Instruments and a light mast at an underwater vehicle's bow need a shelf beside the port side plate; one a year. Take u inboard from the plate's inner face and v forward from the foam rod.

- Side plate: 11 mm holes at v = −30, 30 and 75.
- Foam rod: M12 at u = 206, v = 0; 0.9 kN in a lifting jerk.
- Upright web on top: M10 screws from below at u = 425, v = −20, 80 and 175; 1.2 kN. It leads to a bridge that joins a matching shelf, so the side plate takes shear only.
- Mast foot on top: M8 from below at u = 240, v = 180 and 260.
- Lamp bracket on top: M8 from below at u = 100, v = 197 and 233. Its lamp, with the key for the lower pivot screw, needs the space at u < 90, forward of v = 160.
- Hung below: camera, M6 from below, u = 320, v = 132 and 228. M6 from above: modem, u = 453, v = 142 and 238; laser, u = 175, v = 148 and 192; altimeter, u = 128, v = 264.

Everything mounts square to one level, so a single flat plate does the work of several brackets. Laser cutting gives its stepped outline without tooling, and 6061-T6 takes the threads.

The bridge carries bending across to the other side, so the shelf acts as part of a beam. The moment is greatest at the web: 2.1 × 425 − 0.9 × 219 = 700 N·m. There the plate is 310 mm wide and 20 mm thick, less six holes, and sees about 43 MPa. The thickness also gives the three M10 edge threads 5 mm of metal above and below.

The joint to the web needs six screws. The web is 20 mm thick, so its one row of screws holds the moment on a 10 mm lever: 700 / 0.010 = 70 kN. On the brief's three M10 alone that is 23 kN each. In A4-70 these yield at 26 kN and are tightened to about 17 kN, so the joint would gape in a jerk. Three more M10, at v = 4, 56 and 151, bring the load down to 12 kN each, below the preload. The web's designer is asked for three more threads to match, 18 mm deep, and for the same strength at the web's joint to the bridge.

At the side plate the shelf is 180 mm wide, enough for those threads. Forward of v = 130 its outer edge steps in to u = 90; the fillet in that corner ends at v = 150, which leaves the lamp its space. The front edge runs out to v = 290 only where the mast, lamp bracket and altimeter need it, and steps back to v = 260 inboard. Holes are clear where screws pass up or down into a neighbour; the camera's two are tapped M6.

CAD program (FreeCAD, mm):

```python
"""Port bow shelf.

x points to port from the vehicle's middle, y aft, z up from the shelf's underside: u = 740 - x, v = -1400 - y.
"""

import math

import FreeCAD as App
import Part
from FreeCAD import Vector

PITCH = {3: 0.5, 4: 0.7, 5: 0.8, 6: 1, 8: 1.25, 10: 1.5, 12: 1.75, 14: 2, 16: 2, 20: 2.5}
CLEAR = {3: 3.4, 4: 4.5, 5: 5.5, 6: 6.6, 8: 9, 10: 11, 12: 13.5, 16: 17.5, 20: 22}
HALF = 740  # inner face of each side plate
BAR = 20
BOLT_SPREAD = 30
BOW_SHELF_Y = -1400
SHELF_IN, SHELF_OUT, SHELF_FRONT, SHELF_BACK, SHELF_NOTCH, SHELF_BOLTS = 272, 650, -1690, -1350, -1530, (-1475, -1430, -1370)
RISER_X = 315
RISER_FRONT = -1660
RISER_BOLTS = (-1575, -1551, -1480, -1456, -1404, -1380)  # six, as the web's half thickness is their only lever
FORE_SIDE_X = 534
LEG_BOLT = 22
BAR_Y = -1620
POST_X = 500
LOW_LAMP_Y = -1615
LAMP_BRACKET_BOLT = 18
DOME_AT = (420, -1580)
MODEM_AT = (287, -1590)
FOOT_SCREW = 48
LASERS_AT = (565, -1570)
ALTIMETER_AT = (612, -1664)
UP = Vector(0, 0, 1)
PORTWARD = Vector(1, 0, 0)


def outline(corners):
    """A face through corners (x, y) or (x, y, radius)."""
    runs = []
    for before, corner, after in zip(corners[-1:] + corners[:-1], corners, corners[1:] + corners[:1]):
        point, size = Vector(corner[0], corner[1], 0), corner[2] if len(corner) > 2 else 0
        if not size:
            runs.append((point, None, point))
            continue
        back = (Vector(before[0], before[1], 0) - point).normalize()
        on = (Vector(after[0], after[1], 0) - point).normalize()
        half = back.getAngle(on) / 2
        reach = size / math.tan(half)
        crown = point + (back + on).normalize() * (size / math.sin(half) - size)
        runs.append((point + back * reach, crown, point + on * reach))
    edges = []
    for (start, crown, end), (following, _, _) in zip(runs, runs[1:] + runs[:1]):
        if crown is not None:
            edges.append(Part.Arc(start, crown, end).toShape())
        edges.append(Part.LineSegment(end, following).toShape())
    return Part.Face(Part.Wire(edges))


def core_size(d):
    return round((d - PITCH[d]) * 10 + 0.01) / 10


def bore(d, depth, points):
    """Plain holes, up from the underside at each point."""
    return [Part.makeCylinder(d / 2, depth, Vector(x, y, 0), UP) for x, y in points]


def tap(d, depth, places, way):
    """Blind tapped holes: the thread, and the core hole with its point below it."""
    core, floor = core_size(d) / 2, depth + math.ceil(2 * PITCH[d])
    tools = []
    for place in places:
        thread = Part.makeCylinder(d / 2, depth, place, way)
        drill = Part.makeCylinder(core, floor, place, way)
        tip = Part.makeCone(core, 0, 0.6 * core, place + way * floor, way)
        tools.append(thread.fuse([drill, tip]))
    return tools


def pair(middle, spread=BOLT_SPREAD):
    return middle - spread, middle + spread


POST_BOLT = 40
POST_BOLTS = [(POST_X, y) for y in pair(BAR_Y, POST_BOLT)]
LAMP_BRACKET_BOLTS = [(SHELF_OUT - BAR / 2, y) for y in pair(LOW_LAMP_Y, LAMP_BRACKET_BOLT)]
RISER_FEET = [(RISER_X, y) for y in RISER_BOLTS]


def two_feet(middle):
    return [(middle[0], y) for y in pair(middle[1], FOOT_SCREW)]


def bow_shelf():
    """A short bracket on one side plate, for the light bar's post, a lamp and a dome."""
    corners = [(SHELF_IN, SHELF_BACK, 10), (HALF, SHELF_BACK), (HALF, SHELF_NOTCH, 10), (SHELF_OUT, SHELF_NOTCH, 20), (SHELF_OUT, SHELF_FRONT, 15),
               (POST_X - 50, SHELF_FRONT, 40), (POST_X - 100, RISER_FRONT, 40), (SHELF_IN, RISER_FRONT, 15)]
    shelf = outline(corners[::-1]).extrude(UP * BAR)
    holes = tap(10, 26, [Vector(HALF, y, BAR / 2) for y in SHELF_BOLTS], PORTWARD * -1)
    holes += bore(CLEAR[12], BAR, [(FORE_SIDE_X, BOW_SHELF_Y)])
    holes += bore(CLEAR[10], BAR, RISER_FEET)
    holes += bore(CLEAR[8], BAR, POST_BOLTS + LAMP_BRACKET_BOLTS)
    holes += bore(6, BAR, two_feet(DOME_AT))
    return shelf.cut(holes)


HANGER_BOLTS = two_feet(MODEM_AT) + [(LASERS_AT[0], y) for y in pair(LASERS_AT[1], LEG_BOLT)] + [ALTIMETER_AT]

shelf = bow_shelf().cut(bore(CLEAR[6], BAR, HANGER_BOLTS))

result = shelf.removeSplitter()
Part.show(result)
```
